- One eye of a panda that looks over the top edge of a display: a gemstone in glossy black, taller than wide.
- Datum: the middle of the display's top edge, at its front face; x to the right as seen from the front, y up.
- The glass begins at y = -26 and must stay clear. A camera cover takes up x = -40 to 40.
- The display's rim has holes for 2.9 mm tapping screws at (76, -16) and (120, -7). The screws come from behind and stand 6 mm out of the front face.
- Cleaning presses or pulls the top of the eye with 10 N.
- Indoors, at face height. 20 a year, for this side only.

There is only a 26 mm band between the glass and the display's top edge, so the eye stands mostly above it. It is 90 mm wide and 112 high, and starts 3 mm above the glass.

Twelve outline points, two rings of facets and a peak on each side make the stone, 38 mm thick. It is printed solid in PA12, sanded and painted. Facets that ran out to the outline would end in a sharp edge and in two bare tips of about 70 and 80 degrees, at face height. So the stone is made 1% larger and cut back to its outline, which leaves a band 1 mm wide along the sides and at least 0.8 mm at the corners, and the outward corners have a radius of 1 mm. The band meets the facets at 115 degrees or more. Sanding rounds these edges to 1 mm too, and takes off less than 0.2 mm, but up to 0.3 mm at the two lower corners, where the band is too narrow for two such radii.

The display's outline is cut out of its back. The eye lies flat on the front face and, above the edge, reaches up to 11 mm further back, so it rests on the rim.

The stone is thin near its outline, just where the screws enter. Two 9 mm bosses fill the gap there, with 2.2 mm pilot holes 8 mm deep. They are 10 mm high: at 12 mm they would break through the front facets, by 0.5 mm and 1.4 mm. The screws sit low, and the bosses bear on the rim only 4.5 mm below the line through both screws. A pull of 10 N at the top, 111 mm from that edge, levers about 250 N onto the two, some 125 N each. That needs a pull test.

The part in build123d (millimetres):

```python
"""The panda's left eye. The origin is the middle of the display's back, z toward the viewer; the brief's datum lies at (0, 214, 50)."""

from build123d import *

CASE = (656, 428)
CASE_R = 45
CASE_D = 50
EYE = [(62, 191), (118, 191), (131, 212), (130, 232), (110, 266), (95, 281), (87, 269), (73, 281), (57, 304), (45, 287), (41, 242), (51, 211)]
EYE_CENTRE = (80, 235)
EYE_T = 38
EYE_OVERSIZE, EYE_ROUND, EYE_NOTCH = 1.01, 1, (87, 269)  # the larger stone is cut back to the outline, which leaves a band for a sharp edge
EYE_Z, EYE_SCREWS = 58, [(76, 198), (120, 207)]
UP, DOWN = (Align.CENTER, Align.CENTER, Align.MIN), (Align.CENTER, Align.CENTER, Align.MAX)
FLIP = Rot(180, 0, 0)


def level(points, z, centre=(0, 0)):
    return [Pos(centre[0] + x, centre[1] + y, z) for x, y in points]


def holes(places, d, depth):
    """Holes that go down from each place."""
    with Locations(*places):
        Cylinder(d / 2, depth, align=DOWN, mode=Mode.SUBTRACT)


def rounded(size, radius, y=0):
    with BuildSketch() as outline:
        with Locations((0, y)):
            RectangleRounded(*size, radius)
    return outline.sketch


def gem(outline, centre, t, z, size=1):
    """A cut stone: the outline on its girdle, and two rings of facets and a point on each side of it."""
    def pairs(ring):
        return list(zip(ring, ring[1:] + ring[:1]))

    facets = []
    for side in (-1, 1):
        ring = [Vector(p) - Vector(centre) for p in outline]
        for shrink, rise in ((0.78, 0.6), (0.55, 0.9)):
            inner = [Vector((a.X + b.X) / 2 * shrink, (a.Y + b.Y) / 2 * shrink, side * rise * t / 2) for a, b in pairs(ring)]
            facets += [corners for (a, b), (m, n) in zip(pairs(ring), pairs(inner)) for corners in ((a, b, m), (b, n, m))]
            ring = inner
        facets += [(a, b, Vector(0, 0, side * t / 2)) for a, b in pairs(ring)]
    return Solid(Shell([Face(Wire.make_polygon([p * size + Vector(*centre, z) for p in corners])) for corners in facets]))


def rim_room():
    """What the display's top edge takes out of an ornament that hooks over it."""
    with BuildPart() as rim:
        extrude(rounded(CASE, CASE_R), CASE_D)
    return rim.part


with BuildPart() as eye:
    add(gem(EYE, EYE_CENTRE, EYE_T, EYE_Z, EYE_OVERSIZE))
    with BuildSketch() as outline:
        Polygon(*EYE, align=None)
        fillet(outline.vertices().sort_by_distance(EYE_NOTCH)[1:], EYE_ROUND)  # all corners but the notch
    extrude(amount=100, mode=Mode.INTERSECT)
    with Locations(*level(EYE_SCREWS, CASE_D)):
        Cylinder(4.5, 10, align=UP)  # they end inside the front facets
    add(rim_room(), mode=Mode.SUBTRACT)
    holes([p * FLIP for p in level(EYE_SCREWS, CASE_D)], 2.2, 8)

result = eye.part
```
